Carries the torque of a holding brake from its friction disc to a motor shaft, while letting the disc float along the axis. Distances run rearward from the shaft shoulder that the hub stops against.

- Shaft seat: 19.03 mm; shoulder 21.5 mm in diameter.
- Key: 4 mm wide, 8 mm long, standing 1.5 mm above a 19 mm circle.
- Disc: steel, 1.52 mm thick, its middle at 8.1 mm; square window 25.15 mm across with 4 mm corner radii. It enters from the rear.
- A non-turning armature with a 22 mm bore begins at 10.6 mm.
- A fixed plate round the hub has a 40 mm bore.
- Torque 5.6 N m, both ways, mostly at rest.
- Dry friction lining close by: no oil may reach it.
- 20,000 a year.

A short prism with a keyway can be pressed straight from powder, so I sinter it in steel and only size the bore. Sintered parts are usually oiled, but oil would spin out of the pores onto the lining. This one is degreased, steam-blackened and left dry.

The square is 25 mm across flats, giving the disc 0.15 mm of play to slide. The hub is 10 mm long, so it carries the disc fully and stops 0.6 mm short of the armature. A 0.4 mm lead-in at the rear helps the disc on.

The keyway lies under a corner of the square. There it has about 4.7 mm of metal above it; under a flat it would have 1.2 mm. It is 4.1 mm wide and clears the key's top by 0.3 mm. The 19 mm bore presses onto the shaft by 0.03 mm, which stops the hub from rocking on its key.

The part in CadQuery (millimetres):

```python
"""Brake hub. z = 0 is its rear face, where the disc enters; its front face, at z = 10, stops against the shaft shoulder."""

import cadquery as cq

HUB_AF = 25
HUB_R = 4
HUB_L = 10
HUB_BORE = 19
HUB_KEY_W = 4  # DIN 6885
KEYWAY_DEPTH, KEY_PLAY = 1.8, 0.1  # of the hub's keyway: depth beyond the bore, play on the key's width

body = (
    cq.Workplane("XY", origin=(0, 0, 0.4))
    .rect(HUB_AF, HUB_AF)
    .extrude(HUB_L - 0.4)
    .edges("|Z")
    .fillet(HUB_R)
)
rear = (
    cq.Workplane("XY")
    .rect(HUB_AF - 0.4, HUB_AF - 0.4)
    .extrude(HUB_L / 2)
    .edges("|Z")
    .fillet(HUB_R - 0.2)
    .faces("<Z")
    .edges()
    .chamfer(0.4)
)

keyway_height = HUB_BORE / 2 + KEYWAY_DEPTH
bore = cq.Workplane("XY").circle(HUB_BORE / 2).extrude(HUB_L)
keyway = (
    cq.Workplane("XY")
    .center(0, keyway_height / 2)
    .rect(HUB_KEY_W + KEY_PLAY, keyway_height)
    .extrude(HUB_L)
)

result = body.union(rear).rotate((0, 0, 0), (0, 0, 1), 45).cut(bore.union(keyway))
```
